This is the half of a robot's palm that holds the forearm and takes the digits during assembly. A second half closes on it.

Datum: the end of the forearm tube, on its axis; y toward the thumb, z up the arm. The halves meet on the plane of these axes.
- Tube: 25 mm outside. The hand must be settable at any angle on it.
- Digit pivots at (y, z), with lean toward the thumb: (50, −58) 48°; (28, −102) 14°; (0, −104) 4°; (−29, −98) −2°.
- Digits are 14 mm wide, on 3 × 24 mm pins in the meeting plane.
- Behind each, a 50 N linear servo, 21.5 × 15 × 32 mm, swings by a 4 mm wide eye at its tail on a 3 × 10 mm pin 50 mm from the pivot.
- The other half has holes for M3 screws at (32, −24), (−33, −32) and (37, −78).
- Servo leads pass inside. 2 a year.

Digits and servos turn on pins in the meeting plane. With this half lying open, each digit, servo and pin is laid into its half-round seat, and the other half closes over them. No pin has to be driven into the palm from the side.

The pockets lean four different ways, but all in the meeting plane and open to it, so a mill could cut them from that side. It could not reach the lead channels, which run 7 mm under the meeting face. Sintered PA12 makes both without a tool. Digit slots are 14.6 mm wide for a 14 mm digit, servo pockets 16 mm for a 15 mm servo, and lead channels join the pockets.

The wrist collar belongs wholly to this half. It is 22 mm long, bored to 25 mm and slit on one side, and an M3 screw across the slit draws it shut. So the hand can be turned on the tube and clamped, and the palm can be opened without losing that angle.

Brass M3 inserts take the screws, since threads in nylon would wear with repeated opening.

The part in CadQuery (millimetres):

```python
"""Hand counter shell."""

import cadquery as cq

CLEAR = {2: 2.4, 2.5: 2.9, 3: 3.4, 4: 4.5, 5: 5.5, 6: 6.6, 8: 9}
FOREARM_TUBE = (25, 23)
HAND_ROWS = [(22, -21, 21, 21), (4, -23, 23, 21), (-18, -36, 38, 22), (-42, -43, 54, 22), (-70, -44, 48, 21), (-92, -43, 43, 20), (-108, -37, 39, 15)]  # z, y from, y to, half thickness
DIGITS = {"thumb": (50, -58, 48), "index": (28, -102, 14), "middle": (0, -104, 4), "little": (-29, -98, -2)}  # y, z, splay
HAND_SCREWS = [(-17, 11), (32, -24), (-33, -32), (37, -78)]  # the first draws the wrist's collar shut
DIGIT_W = 14
DIGIT_BACK = 50
DIGIT_PIN = 3
UNDER = (True, True, False)


def digit_place(name):
    y, z, splay = DIGITS[name]
    return cq.Location((0, y, z), (1, 0, 0), splay)


def hand_row(z, y0, y1, half):
    face = cq.Face.makePlane(y1 - y0, 2 * half, (0, (y0 + y1) / 2, z), (0, 0, 1))
    return face.fillet2D(min(half - 1, 14), face.Vertices()).outerWire()


def hand_body():
    """z = 0 is the end of the forearm's tube; the thumb lies toward +y."""
    palm = cq.Workplane(obj=cq.Solid.makeLoft([hand_row(*row) for row in HAND_ROWS]))

    knuckle = cq.Workplane("XZ").circle(9).extrude((DIGIT_W + 12) / 2, both=True)
    for name in DIGITS:
        palm = palm.union(cq.Workplane(obj=knuckle.val().moved(digit_place(name))))

    pin = DIGIT_PIN / 2 + 0.02
    cutters = [
        cq.Workplane("XY", origin=(0, 0, 11 - 40)).box(60, DIGIT_W + 0.6, 40, centered=UNDER),
        cq.Workplane("XY", origin=(0, 0, 5)).box(33, 16, DIGIT_BACK - 8, centered=UNDER),  # the linear servo
        cq.Workplane("XY", origin=(0, 0, DIGIT_BACK)).box(12, 4.4, 10),
        cq.Workplane("XZ", origin=(0, 0, DIGIT_BACK)).circle(pin).extrude(5.1, both=True),
        cq.Workplane("XZ").circle(pin).extrude(12.1, both=True),
    ]
    for name in DIGITS:
        for cutter in cutters:
            palm = palm.cut(cq.Workplane(obj=cutter.val().moved(digit_place(name))))

    top = HAND_ROWS[0][0]
    palm = palm.cut(cq.Workplane("XY").circle(FOREARM_TUBE[0] / 2).extrude(top))
    palm = palm.cut(cq.Workplane("XY", origin=(0, 0, -18)).circle(10).extrude(top + 18))
    for x in (11, -11):
        palm = palm.cut(cq.Workplane("XY", origin=(x, -4, -60)).box(8, 48, 50, centered=UNDER))  # the servos' leads

    return (
        palm.cut(cq.Workplane("YZ").pushPoints(HAND_SCREWS).circle(CLEAR[3] / 2).extrude(30))
        .cut(cq.Workplane("YZ", origin=(8, 0, 0)).pushPoints(HAND_SCREWS).circle(3.1).extrude(22))
        .cut(cq.Workplane("YZ").pushPoints(HAND_SCREWS[1:]).circle(2).extrude(-11))  # M3 inserts
        .cut(cq.Workplane("YZ").pushPoints(HAND_SCREWS[:1]).circle(2).extrude(-30))
    )


shell = (
    hand_body()
    .cut(cq.Workplane("XY", origin=(0, 0, -200)).box(60, 200, 200, centered=(False, True, False)))
    .cut(cq.Workplane("XY", origin=(0, -30, 0)).box(1, 30, 30, centered=False))  # the collar's slit
)

result = shell
```
